Two blades at 250 V AC ride on a relay's steel armature. This part insulates the armature from them and guides their leads. One per relay, 500,000 a year.
- Datum: the centre of the armature's front face, on the line of two 2 mm rivets 5 mm either side. Up is toward the hinge.
- The armature is 20 mm wide and ends 10.5 mm below. From 6.8 mm above it is at most 15.6 mm wide, and from 10.7 to 15.4 mm above it is only a tab for the spring, 3.6 mm wide. It rocks 2.8° about an edge 8.9 mm above.
- A blade carrier lies flat on this part, from 7.8 mm below to 3.5 mm above. It holds the blades, 4.8 mm wide and 9.7 mm either side, 1.5 mm in front of this part.
- A spring hook, 4.1 mm across, needs free passage on the centreline, 12.6 mm above.
- Each blade's lead, 2.2 mm across, must be gripped in line with its blade and led behind, without hindering the armature.
- Yoke iron close behind reaches 8.9 mm above and 10 mm either side.
- Test voltage: 1,500 V AC.

A flat plate, moulded in flame-retardant PBT with 30% glass, is enough for the insulation. It is 1 mm thick and 24.4 mm wide, so it reaches 2.2 mm past the armature at each side and 2 mm below it. The way from a blade round its edge to the steel is then at least 1.5 + 1 + 2 = 4.5 mm.

At the top, an 8.8 mm wide notch lets the spring's hook through.

The leads pass through two eyes, 12.6 mm above the rivets. That is only 3.7 mm from the rocking edge, so they move 3.7 × sin 2.8° = 0.18 mm and hardly load the armature. The bore of 2.1 mm pinches the 2.2 mm lead. Collars 3 mm long behind the plate give 2 mm of grip length, and from there the front mouths flare to 3.4 mm toward the blades, so the lead enters on a slant.

Everything draws along the plate's thickness, so the mould needs no slides. Two small slanted studs stand on the front.

The part in CadQuery (millimetres):

```python
"""Shield. x points up, y across and z to the front, from the armature's front face; the brief's datum is at x = 32."""

import cadquery as cq

SIDES = (1, -1)
HINGE_X = 40.9
SPRING_X, SPRING_D = 44.6, 4.1
SHIELD_T, SHIELD_W, SHIELD_X0, SHIELD_X1 = 1, 24.4, 19.5, 46.7
RIVET_X = 32
RIVET_Y = 5
RIVET_D = 2
RIVETS = [(RIVET_X, side * RIVET_Y) for side in SIDES]
RIVET_HOLE = RIVET_D + 0.1
EYE_X, EYE_D = 44.6, 2.1  # the eyes pinch the flexible leads, which are 2.2 across
EYE_BOSS, EYE_H, EYE_MOUTH = 4.6, 3, 3.4  # collars behind the shield; the mouths are flared toward the blades
POLE_Y = 9.7


def whole(half):
    return [*half, *[(x, -y, r) for x, y, r in reversed(half)]]


def plate(half, thickness):
    """A symmetric plate with rounded corners."""
    corners = whole(half)
    body = cq.Workplane("XY").polyline([(x, y) for x, y, _ in corners]).close().extrude(thickness)
    for x, y, r in corners:
        body = body.edges(cq.selectors.NearestToPointSelector((x, y, thickness / 2))).fillet(r)
    return body


shield = plate([(SHIELD_X0, SHIELD_W / 2, 1), (SHIELD_X1, SHIELD_W / 2, 1), (SHIELD_X1, 4.4, 0.5),
                (SPRING_X - SPRING_D / 2 - 0.2, 4.4, 0.8)], SHIELD_T)
shield = shield.cut(cq.Workplane("XY").pushPoints(RIVETS).circle(RIVET_HOLE / 2).extrude(SHIELD_T))

for side in SIDES:
    boss = cq.Workplane("XY", origin=(EYE_X - 0.3, side * POLE_Y, 0)).circle(EYE_BOSS / 2).extrude(-EYE_H)
    eye = (
        cq.Workplane("XY", origin=(EYE_X, side * POLE_Y, -EYE_H))
        .circle(EYE_D / 2)
        .workplane(offset=EYE_H - 1)
        .circle(EYE_D / 2)
        .workplane(offset=SHIELD_T + 1)
        .center((EYE_D - EYE_MOUTH) / 2, 0)
        .circle(EYE_MOUTH / 2)
        .loft(ruled=True)
    )
    shield = shield.union(boss).cut(eye)

# Two slanted studs, and the pad of an ejector
studs = (
    cq.Workplane("XY", origin=(HINGE_X - 0.6, 2.2, SHIELD_T))
    .transformed(rotate=(0, 0, 25))
    .rarray(1, 2.8, 1, 2)
    .rect(2.4, 1)
    .extrude(2.5)
)
pad = cq.Workplane("XY", origin=(HINGE_X - 1.2, -3.3, SHIELD_T)).circle(1.75).extrude(-0.1)

result = shield.union(studs).cut(pad)
```
